Each finger of a hook gripper is turned by its own servo, and that servo needs a housing that bolts to the side of the limb. We build four of these a year.

Datum: the output shaft in the servo's top face, Z along the shaft toward the limb's centre, X down the limb toward the motor.

- Servo case: x = −6 to 17, 12 wide, 17.5 deep. Ear stubs stand 0.8 mm out at each end, undersides at z = −6.5. It goes in from the shaft side. A seal and cover skirt need the last 1.6 mm of its depth.
- Limb: a flat face at z = 4 from x = 17.15 to 44, 16 wide. It has a 9.3 mm recess, 1.6 deep, at x = 28, and pilots for 2 × 10 tapping screws at x = 28 and at x = 41, y = ±4.4.

There are two proof loads, one at a time: 14 N across the shaft with 0.2 N m about it, and 8 N with 0.36 N m.

The limb's face lies 4 mm above the servo's top, so the housing is a box with a cheek that steps up beside it. Four a year means printing, in resin, deck up: the cheek's face, the spigot and the ear ledges then need no supports.

The box is 27 × 16 × 15.9 mm, with ledges under the ear stubs. Its walls are 1.85 mm, down to 1.05 at the ends above the ledges. The cheek is 5 mm thick and blends into the end wall with a 4 mm radius. Two ribs carry the side walls up into it, since the servo's way in cuts through the corner there.

A 9 mm spigot, 1.3 high, locates the cheek and takes shear off the screws. Two screws at the far end stop it turning, and a third goes through the spigot with its head sunk 1.2 mm.

At the spigot the first proof load bends the cheek in its plane with 14 × 28 + 200 = 590 N mm, and the second with nearly the same. Over about 209 mm³ that is 3 MPa.

The part in CadQuery (millimetres):

```python
"""Finger housing. A third screw goes through the spigot."""

import cadquery as cq

CASE_L, CASE_W, CASE_H, CASE_NOSE = 23, 12, 17.5, 6
EAR_L = 0.8
EAR_Z = -6.5
CASE_X = CASE_L / 2 - CASE_NOSE
FIT = 0.15
LEAD_IN = 0.4
M2_CLEAR = 2.2
M2_HEAD = 4.4
BOX_L, BOX_W, BOX_R = 27, 16, 0.6
SKIRT_H, GASKET_T, GASKET_SQUEEZE = 0.8, 1, 0.2
BOX_END = CASE_X + BOX_L / 2
BOX_H = CASE_H - SKIRT_H - (GASKET_T - GASKET_SQUEEZE)
GRIP_GAP, BLOCK_W, BLOCK_END = 22, 14, 44
CHEEK_T, CHEEK_FILLET = 5, 4
RIB_L = 6
EYE_X, EYE_D, EYE_SINK = 28, 2.6, 1.2
SPIGOT_D, SPIGOT_H = 9, 1.3
CHEEK_SCREWS = [(41, -4.4), (41, 4.4)]
BLOCK_START = CASE_L - CASE_NOSE + FIT
CHEEK_IN = (GRIP_GAP - BLOCK_W) / 2
CHEEK_OUT = CHEEK_IN - CHEEK_T


def servo_box():
    return (
        cq.Workplane("XY", origin=(CASE_X, 0, 0))
        .rect(BOX_L, BOX_W)
        .extrude(-BOX_H)
        .edges("|Z")
        .fillet(BOX_R)
    )


def servo_room(above=0.0):
    """The way for a servo through its housing, with ledges for the stubs of its ears."""
    case = (
        cq.Workplane("XY", origin=(CASE_X, 0, 0))
        .rect(CASE_L + 2 * FIT, CASE_W + 2 * FIT)
        .extrude(-CASE_H)
    )
    ears = (
        cq.Workplane("XY", origin=(CASE_X, 0, EAR_Z))
        .rect(CASE_L + 2 * (EAR_L + FIT), CASE_W + 2 * FIT)
        .extrude(above - EAR_Z)
    )
    lead_in = (
        cq.Workplane("XY", origin=(CASE_X, 0, -LEAD_IN))
        .rect(CASE_L + 2 * (EAR_L + FIT), CASE_W + 2 * FIT)
        .workplane(offset=LEAD_IN)
        .rect(CASE_L + 2 * (EAR_L + FIT), CASE_W + 2 * (FIT + LEAD_IN))
        .loft(ruled=True)
    )
    return case.union(ears).union(lead_in)


def housing_with_cheek():
    # Cheek, blended into the end wall
    cheek = (
        cq.Workplane("XZ")
        .polyline([(BLOCK_START, CHEEK_IN), (BLOCK_START, -BOX_H), (BOX_END, -BOX_H), (BOX_END, CHEEK_OUT),
                   (BLOCK_END, CHEEK_OUT), (BLOCK_END, CHEEK_IN)])
        .close()
        .extrude(BOX_W / 2, both=True)
        .edges(cq.selectors.NearestToPointSelector((BOX_END, 0, CHEEK_OUT)))
        .fillet(CHEEK_FILLET)
        .edges(cq.selectors.NearestToPointSelector((BLOCK_END, 0, CHEEK_OUT)))
        .fillet(BOX_R)
    )
    spigot = (
        cq.Workplane("XY", origin=(EYE_X, 0, CHEEK_IN))
        .circle(SPIGOT_D / 2)
        .extrude(SPIGOT_H)
        .faces(">Z")
        .edges()
        .chamfer(LEAD_IN)
    )
    housing = servo_box().union(cheek).union(spigot).cut(servo_room(CHEEK_IN))
    # Two ribs carry the side walls up into the cheek
    for side in (-1, 1):
        rib = (
            cq.Workplane("XZ", origin=(0, side * BOX_W / 2, 0))
            .polyline([(BOX_END, CHEEK_IN), (BLOCK_START, CHEEK_IN), (BLOCK_START - RIB_L, 0),
                       (BLOCK_START - RIB_L, -LEAD_IN), (BOX_END, -LEAD_IN)])
            .close()
            .extrude(side * ((BOX_W - CASE_W) / 2 - FIT))
        )
        housing = housing.union(rib)
    return (
        housing.copyWorkplane(cq.Workplane("XY", origin=(0, 0, CHEEK_IN)))
        .pushPoints(CHEEK_SCREWS)
        .hole(M2_CLEAR)
    )


result = (
    housing_with_cheek()
    .copyWorkplane(cq.Workplane(cq.Plane((0, 0, CHEEK_OUT), (1, 0, 0), (0, 0, -1))))
    .pushPoints([(EYE_X, 0)])
    .cboreHole(EYE_D, M2_HEAD, EYE_SINK)
)
```
